Two rails along the deck of an orchard robot carry everything on it: arm, tank and electronics, whose places may still shift. Each is held by M5 threads in the frame under the deck sheet, at 0, 258, 478, 738 and 953 mm from the rearmost; the arm's support stands on the rail from 92 mm behind that thread, and other equipment is bolted down with M6 as far as 1,008 mm ahead of it. The tank rests on both rails with a belly that hangs 12 mm below their upper faces, and the arm can pull one M6 bolt upward with 400 N; ten rails a year, outdoors.

Equipment that may move calls for a slot rather than fixed threads. I use flat slotted aluminium profile, 40 x 15 mm, sawn to 1,124 mm and drilled in a jig. Its height leaves 3 mm under the tank's belly.

The slot has a 10 mm mouth and takes M6 slot nuts all along the rail, except within 14 mm of the middle of each M5 screw, whose head is in the way. An 18 mm long nut pulled with 400 N bends each 3 mm lip with 200 N at about 2.7 mm, or 540 / 27 = 20 MPa, which this alloy bears easily.

Five 5.5 mm holes go through the 3 mm floor of the slot. An M5 cap head passes the mouth and sits on that floor, so nothing stands above the face on which tank and plates lie. The heads do block the nuts, which must be slid in first.

The model, in FreeCAD:

```python
"""Deck rail. Along z from its rear end, with its slot toward +y; the rearmost thread is at z = 92.

DECK_RAIL_X and DECK_SCREW_X are measured from the vehicle's tail.
"""

import FreeCAD as App
import Part
from FreeCAD import Vector

DECK_RAIL, DECK_RAIL_X = (40, 15), (70, 1194)
DECK_SCREW_X = (162, 420, 640, 900, 1115)
SLOT_10 = (5, 3, 10, 7, 6, 12)
CLEAR = {3: 3.4, 4: 4.5, 5: 5.5, 6: 6.6, 8: 9, 10: 11}
SIDES = (1, -1)


def t_slot(slot, face):
    """One slot of a profile, in the face at y = face."""
    mouth_half, lip, wide, deep, narrow, bottom = slot
    side = [(mouth_half, face + 1), (mouth_half, face - lip), (wide, face - lip), (wide, face - deep), (narrow, face - bottom)]
    points = [Vector(x, y, 0) for x, y in side + [(-x, y) for x, y in side[::-1]]]
    return Part.Face(Part.makePolygon(points + points[:1]))


def deck_rail_holes():
    floor = DECK_RAIL[1] - SLOT_10[5]
    return [
        Part.makeCylinder(CLEAR[5] / 2, floor + 2, Vector(0, floor + 1, x - DECK_RAIL_X[0]), Vector(0, -1, 0))
        for x in DECK_SCREW_X
    ]


width, high = DECK_RAIL
thickness = DECK_RAIL_X[1] - DECK_RAIL_X[0]

blank = Part.makeBox(width, high, thickness, Vector(-width / 2, 0, 0))
slot = t_slot(SLOT_10, high).extrude(Vector(0, 0, thickness))
hollows = [Part.makeBox(5, high - 5, thickness, Vector(s * 15 - 2.5, 2.5, 0)) for s in SIDES]
holes = deck_rail_holes()

result = blank.cut([slot] + hollows).cut(holes).removeSplitter()
Part.show(result)
```
